A 1.7 kg servo inside a robot's elbow drives a pulley by a toothed belt. This part carries the servo and sets the belt's tension. The pulley's axis is the origin, with z along it.

- Motor axis: nominally at x 75.5, y 27.5. The flange is 60 mm square, with a 50 mm pilot and four M4 screws on a 70 mm circle, and its face is at z 58.
- The motor's own pulley starts at z 77.5.
- The housing offers two 14 mm pads facing +x, at x 125, y −98 and y 60, z 63, each with an M5 thread.
- The belt needs the centres to close by 2 mm for fitting and open by 2 mm for tension.
- A cable box also hangs here, on two M4 screws at y −14 and 26, facing +x.
- Everything goes in and is tightened from the +x side. The yearly need is 100.

Both pads face the opening, so the part is a T: a 10 mm bar, 182 mm long, lies across the pads, and a neck runs in to a square plate behind the motor's pulley. One thickness of 10 mm fits the 19.5 mm between motor flange and pulley.

The bar's two slots let it slide 7 mm each way along y. Because the belt runs at 20° to x, that closes the centres by 2.1 mm and opens them by 2.7. The neck stops at y 37, so it stays clear of the upper pad when the motor slides toward it.

6061-T6 plate is laser-cut oversize, then the outline and the 50 mm pilot bore are milled. The slots and the cable box's threads are cut from the edge of the bar. The motor's M4 threads go right through, with the screws entering from the motor's side.

CAD program (OpenSCAD, mm):

```openscad
// Motor bridge. Its neck lets the motor slide behind the housing's pad.

$fn = 96;
eps = 0.01;

LEAD = 0.5;
M4 = 4;
M4_PITCH = 0.7;
M5_CLEAR = 5.5;
MOTOR_FRAME = 60;
MOTOR_PILOT = 50;
MOTOR_PCD = 70;
ELBOW_BOX_SPAN = 40;
J4_ANGLE = 20;
J4_SEAT = 58;
BRIDGE_FACE = 125;
BRIDGE_BAR = 10;
BRIDGE_THICK = 10;
BRIDGE_PAD = 14;
BRIDGE_FILLET = 5.5;
BRIDGE_SCREWS = [-98, 60];
BRIDGE_TRAVEL = [-7, 7];  // the bridge slides along y: the J4 belt's centres close by 2.1 and open by 2.7
ELBOW_JUNCTION_Y = 6;  // y of its middle
BELT_PITCH = 5;
BELT_TEETH = 70;
MOTOR_PULLEY = 30;
J4_PULLEY = 45;

function pitch_radius(teeth) = teeth * BELT_PITCH / (2 * PI);

function belt_span(motor, driven) =
    let (quarter = (BELT_TEETH * BELT_PITCH - PI * (motor + driven)) / 4)
    quarter + sqrt(pow(quarter, 2) - pow(motor - driven, 2) / 2);

function arc(centre, from, to, r = BRIDGE_FILLET, steps = 24) =
    [for (k = [0:steps]) let (a = from + (to - from) * k / steps) centre + r * [cos(a), sin(a)]];

span = belt_span(pitch_radius(MOTOR_PULLEY), pitch_radius(J4_PULLEY));
x = span * cos(J4_ANGLE);
y = span * sin(J4_ANGLE);
half = MOTOR_FRAME / 2;
far = BRIDGE_FACE + BRIDGE_BAR;
middle = J4_SEAT + BRIDGE_THICK / 2;
slack = BRIDGE_TRAVEL[0];
tight = BRIDGE_TRAVEL[1];
low = BRIDGE_SCREWS[0] - tight - 5;
high = BRIDGE_SCREWS[1] - slack + 5;
neck = BRIDGE_SCREWS[1] - tight - BRIDGE_PAD - 2;

module outline() {
    r = BRIDGE_FILLET;
    polygon(concat(
        arc([x - half + r, y - half + r], 180, 270),
        arc([BRIDGE_FACE - r, y - half - r], 90, 0),
        [[BRIDGE_FACE, low], [far, low], [far, high], [BRIDGE_FACE, high]],
        arc([BRIDGE_FACE - r, neck + r], 0, -90),
        arc([x + half + r, neck + r], -90, -180),
        arc([x + half - r, y + half - r], 0, 90),
        arc([x - half + r, y + half - r], 90, 180)
    ));
}

// A bore with a lead-in chamfer at its mouth.
module bore(d, depth) {
    translate([0, 0, -eps])
        cylinder(d = d, h = depth + 2 * eps);
    translate([0, 0, -eps])
        cylinder(r1 = d / 2 + LEAD + eps, r2 = d / 2, h = LEAD + eps);
}

// Blind tapped holes; the drill goes two pitches further.
module threaded(d, pitch, depth) {
    core = d - pitch;
    end = depth + 2 * pitch;
    rotate_extrude()
        polygon([
            [0, eps], [d / 2, eps], [d / 2, -depth], [core / 2, -depth],
            [core / 2, -end], [0, -end - 0.18 * core]
        ]);
}

module slot(length, d) {
    hull()
        for (u = [-length / 2, length / 2])
            translate([u, 0])
                circle(d = d);
}

difference() {
    translate([0, 0, J4_SEAT])
        linear_extrude(BRIDGE_THICK)
            outline();

    // Motor pilot and screws
    translate([x, y, J4_SEAT]) {
        bore(MOTOR_PILOT, BRIDGE_THICK);
        for (a = [45:90:315])
            rotate([0, 0, a])
                translate([MOTOR_PCD / 2, 0, -eps])
                    cylinder(d = M4, h = BRIDGE_THICK + 2 * eps);
    }

    // Elbow box screws: one ends in the neck, the other goes through the bar
    translate([far, ELBOW_JUNCTION_Y + ELBOW_BOX_SPAN / 2, middle])
        rotate([0, 90, 0])
            threaded(M4, M4_PITCH, BRIDGE_BAR);
    translate([BRIDGE_FACE - eps, ELBOW_JUNCTION_Y - ELBOW_BOX_SPAN / 2, middle])
        rotate([0, 90, 0])
            cylinder(d = M4, h = BRIDGE_BAR + 2 * eps);

    // Slots for the bridge's own screws
    for (v = BRIDGE_SCREWS)
        translate([BRIDGE_FACE - eps, v - (slack + tight) / 2, middle])
            rotate([90, 0, 90])
                linear_extrude(BRIDGE_BAR + 2 * eps)
                    slot(tight - slack, M5_CLEAR);
}
```
